On a vacuum router bed, this sacrificial top lies between the bed and the sheet being cut: air must be drawn down through it, and the cutter may run into it. Measured from its front left corner, the 1,220 x 2,440 mm sheet lies flush with the left edge and starts 45 mm back; a 6 mm cutter runs round its outside. Below are four foam gasket loops, 1,276 mm wide and 546 mm long overall and centred at 650 mm across, each in the middle of a zone 610 mm long; the first zone starts at the front edge. The bed leaves 1,310 mm of width, and the saw takes 1,300 mm at most. M6 nylon countersunk screws with 13.4 mm heads hold it at 150, 650 and 1,150 mm across, and at 22 and 588 mm along each zone. It carries 2,000 N of stock and is skimmed flat from time to time. 40 a year, plus replacements.

MDF is porous enough under its pressed skins to pass the vacuum, machines cleanly and can be skimmed, so the board is cut from a 12 mm panel on a panel saw. Left plain, it would choke the air with those skins, and its raw edges would let air in from the side only 12 mm from the gaskets. So 0.5 mm is sanded off the underside all over, which leaves 11.5 mm, and all four edges are sealed with varnish. The top is opened once the board is screwed down: the first skim takes 0.5 mm off it, but only where the sheet lies and the cutter runs. The model shows the board before that skim. The gaskets reach 1,288 mm across and the sheet only 1,220 mm, so the top keeps its skin to the right of the cutter path, at this skim and at later ones, or air would be drawn freely through the bare strip.

- Width, 1,300 mm: it covers the gaskets with 12 mm to spare on each side and stays 10 mm inside the room on the bed.
- Length, 2,520 mm: the sheet ends at 2,485 mm and the cutter path at 2,491 mm, so the board still supports the cut at the rear.
- Screws: 24 holes of 6.6 mm, countersunk to 18 mm. A 13.4 mm head then sits (18 - 13.4) / 2 = 2.3 mm below the face. That is the depth that can be skimmed away before the cutter meets a head, and a nylon head does the cutter little harm. The first skim takes 0.5 mm of it and leaves 1.8 mm.

On its left the cutter runs just off the board's edge, because the sheet lies flush there.

The model, in CadQuery:

```python
"""Spoilboard. The origin is the middle of the board: its front left corner is at x = -650, y = -1260, and its top face at z = 5.75.

BOARD_X, BOARD_Y and ZONE_YS are places on the machine, x from the middle of the bed. BOARD_SCREWS has the same x, but its y is from the middle of each zone.
"""

import cadquery as cq

BOTH = (-1, 1)
CLEAR = {3: 3.4, 4: 4.5, 5: 5.5, 6: 6.6, 8: 9, 10: 11}
BED_W = 1400
BED_Y = 75
ZONES = 4
ZONE_L = 610
PANEL_SCREW_EDGE = 22
ZONE_YS = [BED_Y + (k + 0.5) * ZONE_L for k in range(ZONES)]
MARGIN_W = 90
BOARD_L = 2520
BOARD_T = 11.5  # a 12 mm panel with the skin sanded off its underside; the edges are varnished, and the top is skimmed on the machine
BOARD_W = 1300  # the widest that the saw takes, 10 short of the edge of the bed
BOARD_X, BOARD_Y = MARGIN_W + (BOARD_W - BED_W) / 2, BED_Y + BOARD_L / 2
BOARD_SCREWS = [(BOARD_X + k * 500, s * (ZONE_L / 2 - PANEL_SCREW_EDGE)) for k in (-1, 0, 1) for s in BOTH]  # of each zone, outside its gasket
BOARD_SINK_D = 18  # sets the heads 2.3 below the face


board = (
    cq.Workplane("XY")
    .box(BOARD_W, BOARD_L, BOARD_T)
    .faces(">Z")
    .workplane(origin=(0, 0, 0))
    .pushPoints([(x - BOARD_X, zone + y - BOARD_Y) for zone in ZONE_YS for x, y in BOARD_SCREWS])
    .cskHole(CLEAR[6], BOARD_SINK_D, 90)
)

result = board
```
